- Two upright cheeks on a chassis beam hold a swinging load stop between them. This part ties the cheeks to each other and to the beam.
- Beam: 40 mm wide, its top 310 mm above the floor.
- Inner cheek: 8 mm thick, flush with the beam's inner side; it ends 110 mm from the stop's pivot.
- Outer cheek: its inner face is flush with the beam's outer side; it runs on to 130 mm at the top and farther below.
- A steel bar lies across the top at 474 mm.
- The stop's heel sweeps a radius of 97 mm round the pivot.
- Worst load: a container pushes the stop outward with 15 kN, square to the cheeks, 533 mm above the floor. The stop then leans on the outer cheek at its pivot, 440 mm up, and with its heel on the inner cheek, 365 mm up.
- Yearly need: 50.

Without a tie, each cheek would bend by itself as a thin upright plate. A rib across their ends makes them work as the two flanges of one section, with the rib as its web.

It is a plain rectangle, 40 x 164 mm, in 10 mm S355. The width matches the beam, so one edge meets the outer cheek's face and the other closes the inner cheek's end. The height fills the space from beam to bar. The push lies 168 mm above the heel and the pivot only 75 mm, so the stop pries the cheeks apart: the outer one gets 15 x 168 / 75 = 33.6 kN outward, the inner one 18.6 kN inward. If the rib took all the shear between pivot and heel, 33,600 / (40 x 10) gives 84 MPa. S355 yields in shear at about 205 MPa, which leaves room for the uneven share that a single rib gets.

It stands from 110 to 120 mm from the pivot. That is 13 mm clear of the heel, and leaves at least 10 mm of outer cheek beyond it for a weld. It is laser-cut with square corners, has no holes, and is painted after welding.

The part in CadQuery (millimetres):

```python
"""Stop rib. It boxes the two cheeks to each other and to the beam.

It is drawn lying flat: x runs across the beam from its middle, y is the height above the floor, and z is the thickness.
"""

import cadquery as cq

COVER_TOP = 490
BEAM_W = 40
BEAM_H = 100
BEAM_LOW = 210
LUG_T = 10
EDGE_TREAD_T = 4
EDGE_TREAD_Z = COVER_TOP - EDGE_TREAD_T
BEARER_T = 12
BEARER_Z = EDGE_TREAD_Z - BEARER_T

result = (
    cq.Workplane("XY", origin=(0, BEAM_LOW + BEAM_H, 0))
    .box(BEAM_W, BEARER_Z - BEAM_LOW - BEAM_H, LUG_T, centered=(True, False, False))
)
```
